We need 300 of these a year. Each hangs one gearmotor under a robot's base plate and lets its toothed belt be fitted and tensioned.

Datum: the motor shaft, where it leaves the gearhead's face.

- Gearhead: 80 mm square, centred 15 mm above the shaft; boss 30 mm across; four M5 threads at the corners of a 66.5 mm square with the same centre
- Base plate: underside 68.65 mm above the shaft; two M6 threads 42 mm out from the face, 14 mm either side of the shaft
- Pulley: 42 mm across, from 5 to 33 mm out
- Driven axle: 75 mm to one side. The motor must slide 9 mm toward it and 2 mm away.
- Bearing block, against the base plate: starts 36 mm from the shaft on the axle's side, 38 to 54 mm out

The motor weighs 2.2 kg, centred 70 mm behind its face. Belt pull peaks at 280 N.

A face for the gearhead and a face for the base plate, at right angles, make an L: 3.04 mm S235, laser-cut, bent once and powder-coated.

The upright is 90 mm wide and stands parallel to the belt, so the 280 N pulls mostly along that sheet; what it does to the flange is to be tested. The motor's weight bends the flange most at its slots, where 36 mm of width is left: 22 x 112/(36 x 3.04²/6) = 44 MPa.

The top flange reaches 54 mm out, so its screws stand beyond the pulley and can be turned with the belt on. Its two slots run toward the axle and allow 9 mm one way and 2 mm the other.

At full travel the flange would run into the bearing block. Its corner is cut back to 26 mm from the shaft, which leaves 36 - 9 - 26 = 1 mm. The 30.4 mm hole centres the gearhead's boss.

The model, in build123d:

```python
"""Motor bracket. The origin lies where the motor's shaft leaves the gearhead."""

import math
from build123d import *

SIDES = (1, -1)
CLEAR = {3: 3.4, 4: 4.5, 5: 5.5, 6: 6.6, 8: 9, 10: 11}  # ISO 273 clearance holes
CARRIER_T = 2.28
CHASSIS_T = 6.35
CHASSIS_TOP = 128
UNDER = CHASSIS_TOP - CHASSIS_T
THIN = 1.52
BRACKET_T = 3.04
LIGHT_T = 1.9
BEND_R = {THIN: 2, LIGHT_T: 2, CARRIER_T: 2.5, BRACKET_T: 3.5}
WHEEL_D = 106
AXLE_Z = WHEEL_D / 2
BELT_PITCH = 5
BELT_TEETH = 54
PULLEY_TEETH = 24
BELT_SPAN = (BELT_TEETH - PULLEY_TEETH) * BELT_PITCH / 2
BLOCK_EAR_W = 78
BLOCK_H = UNDER - AXLE_Z
GEARHEAD_PCD = 94
GEARHEAD_OFFSET = 15
GEARHEAD_BOSS = 30
GEARHEAD_HOLES = [(-GEARHEAD_OFFSET + a * GEARHEAD_PCD / math.sqrt(8), b * GEARHEAD_PCD / math.sqrt(8)) for a in SIDES for b in SIDES]
MOUNT_W, MOUNT_DROP, MOUNT_REACH, MOUNT_BOLT = 90, 29, 54, (42, 14)
BELT_SLACK, BELT_TAKE_UP = 9, 2  # the motor slides toward the axle until the belt lifts over a flange, and away to tension it
MOUNT_TIP = BELT_SPAN - BLOCK_EAR_W / 2 - BELT_SLACK - 1  # toward the axle, so that it then clears the bearing block
ALONG_X = Rot(0, 90, 0)


def folded(points, thickness):
    """The section of bent sheet whose middle runs through the points."""
    with BuildSketch() as section:
        with BuildLine():
            FilletPolyline(*points, radius=BEND_R[thickness] + thickness / 2)
        trace(line_width=thickness)
    return section.sketch


t = BRACKET_T
with BuildPart() as bracket:
    with BuildSketch(Plane.XZ):
        add(folded([(t / 2, -MOUNT_DROP), (t / 2, BLOCK_H - t / 2), (MOUNT_REACH, BLOCK_H - t / 2)], t))
    extrude(amount=MOUNT_W / 2, both=True)
    with BuildSketch(Plane.XY.offset(BLOCK_H)):
        Polygon((18, MOUNT_W / 2), (34, MOUNT_TIP), (MOUNT_REACH, MOUNT_TIP), (MOUNT_REACH, MOUNT_W / 2), align=None)  # room for the bearing block
        with Locations(*[(MOUNT_BOLT[0], side * MOUNT_BOLT[1] + (BELT_TAKE_UP - BELT_SLACK) / 2) for side in SIDES]):  # slots to fit and tension the belt
            SlotCenterToCenter(BELT_SLACK + BELT_TAKE_UP, CLEAR[6], rotation=90)
    extrude(amount=-t, mode=Mode.SUBTRACT)
    with BuildSketch(Plane(ALONG_X)):
        Circle(GEARHEAD_BOSS / 2 + 0.2)
        with Locations(*GEARHEAD_HOLES):
            Circle(CLEAR[5] / 2)
    extrude(amount=t, mode=Mode.SUBTRACT)

result = bracket.part
```
